Between a robot's fixed body and its turning neck, one part must close the gap, hold a bearing down and limit the turn to 50° each way. Datum is the top of the bearing housing, 60 mm across, with M3 threads at 30°, 150° and 270° on a 51 mm circle. A 30 × 42 mm bearing lies flush in it, and a 34 mm spindle turns through it. Only the bearing's outer ring may be touched.

The body shell's round neck has a 4 mm wall and ends 36 mm up, 94 mm across, widening to 100 mm 9 mm lower; the shell may rise by up to 5 mm. The turning neck is 82 mm across, with its underside 45 mm up. From it a 6 mm pin at 35 mm radius reaches down to 38 mm; with the neck facing straight ahead, the pin stands at 0°. The drive can push with 2.5 N m. Visible, white; 200 a year.

Three jobs at three radii make an awkward casting, but an easy print in nylon powder, which also takes paint.

In the middle a tube stands on the bearing's outer ring. Its 38 mm bore clears the spindle by 2 mm all round. Three legs carry the M3 screws, with heads sunk to 6 mm above the housing; between them I core the hub out, to leave a wall of 2.5 mm round the bore and 2.25 mm beside the heads.

The stop is an arc slot, 7 mm wide, in the top. Its ends are drawn at 49.2° because the pin's play adds the last 0.8°. At 35 mm radius, 2.5 N m is 71 N: on 6 mm of pin and 5 mm of floor, about 2.4 MPa.

Outside, a 104 mm rim with a 1.5 mm wall hangs over the shell's neck, with the 5 mm above it left free. The turning neck sinks into an 86 mm recess with 2 mm of gap, so no one sees in.

The part in CadQuery (millimetres):

```python
"""Collar. Caps the body's neck, holds the upper pan bearing down, and has the arc that ends the pan."""

import math
import cadquery as cq

BODY = [(58, 279, 247, 2.55), (72, 284, 251, 2.55), (100, 286, 253, 2.55), (180, 284, 253, 2.55), (270, 276, 249, 2.55), (430, 253, 229, 2.55),
        (620, 215, 191, 2.55), (740, 183, 163, 2.55), (830, 154, 135, 2.55), (880, 141, 118, 2.55), (940, 137, 105, 2.55),
        (1040, 139, 99, 2.55), (1130, 143, 94, 2.55), (1210, 147, 85, 2.55), (1255, 145, 76, 2.55), (1288, 126, 66, 2.45),
        (1306, 92, 57, 2.3), (1315, 62, 51, 2.1), (1321, 50, 48, 2), (1330, 47, 47, 2)]
BODY_TOP = BODY[-1][0]
PRINT_WALL = 2.5
NECK_D = 82
NECK_Z = 1339
COLLAR_D = 104
COLLAR_Z = (1326, 1343)
COLLAR_WALL, COLLAR_ROOM = 1.5, 5  # room for the shell to grow and to scatter in height
PLATE_T = 4
MAST_TOP = 1240
NECK_PLATE_Z = MAST_TOP + PLATE_T
PAN_BEARING = (30, 42, 7)
BEARING_GAP = 30
HOUSING_D = 60
HOUSING_FLANGE = (84, 6)
COLLAR_PCD = 51
HOUSING_H = HOUSING_FLANGE[1] + 2 * PAN_BEARING[2] + BEARING_GAP
HOUSING_TOP = NECK_PLATE_Z + HOUSING_H
SPINDLE_D = 34
PAN_STOP = 50
PAN_PIN_R = 35
PAN_PIN = (6, 24)
CLEAR = {2.2: 2.5, 2.9: 3.3, 3: 3.4, 4: 4.5, 5: 5.5, 6: 6.6, 8: 9}


def polar(radius, angle):
    return radius * math.cos(math.radians(angle)), radius * math.sin(math.radians(angle))


def turned(*corners):
    """A solid of revolution about z from (radius, z) corners."""
    return cq.Workplane("XZ").polyline(corners).close().revolve(360, (0, 0, 0), (0, 1, 0))


low, top, stub = COLLAR_Z[0] - HOUSING_TOP, COLLAR_Z[1] - HOUSING_TOP, BODY_TOP - HOUSING_TOP + 2
r, hub, bore = COLLAR_D / 2, HOUSING_D / 2 + 1, SPINDLE_D / 2 + 2
step, roof = PAN_PIN_R + 5, BODY_TOP + COLLAR_ROOM - HOUSING_TOP

collar = turned((bore, 0), (hub, 0), (hub, stub), (step, stub), (step + 1, roof), (r - COLLAR_WALL, roof), (r - COLLAR_WALL, low), (r, low), (r, top), (NECK_D / 2 + 2, top),
                (NECK_D / 2 + 2, NECK_Z - 2 - HOUSING_TOP), (bore, NECK_Z - 2 - HOUSING_TOP))
collar = collar.faces(">Z").edges(cq.selectors.RadiusNthSelector(-1)).fillet(5)

# cored from below, between the screws
core_h = stub - PRINT_WALL + 1
ribs = cq.Workplane("XY", origin=(0, 0, -1)).polarArray(COLLAR_PCD / 2, 30, 360, 3).rect(20, 11).extrude(core_h)
core = cq.Workplane("XY", origin=(0, 0, -1)).circle(hub + 1).circle(bore + PRINT_WALL).extrude(core_h).cut(ribs)
collar = collar.cut(core)

screws = cq.Workplane("XY").polarArray(COLLAR_PCD / 2, 30, 360, 3).circle(CLEAR[3] / 2).extrude(10)
heads = cq.Workplane("XY", origin=(0, 0, 6)).polarArray(COLLAR_PCD / 2, 30, 360, 3).circle(6.5 / 2).extrude(50)
collar = collar.cut(screws).cut(heads)

end = PAN_STOP - 0.8
inner, outer = PAN_PIN_R - (PAN_PIN[0] + 1) / 2, PAN_PIN_R + (PAN_PIN[0] + 1) / 2
slot = (
    cq.Workplane("XY", origin=(0, 0, stub))
    .moveTo(*polar(outer, -end))
    .threePointArc((outer, 0), polar(outer, end))
    .tangentArcPoint(polar(inner, end), relative=False)
    .threePointArc((inner, 0), polar(inner, -end))
    .tangentArcPoint(polar(outer, -end), relative=False)
    .close()
    .extrude(10)
)

result = collar.cut(slot)
```
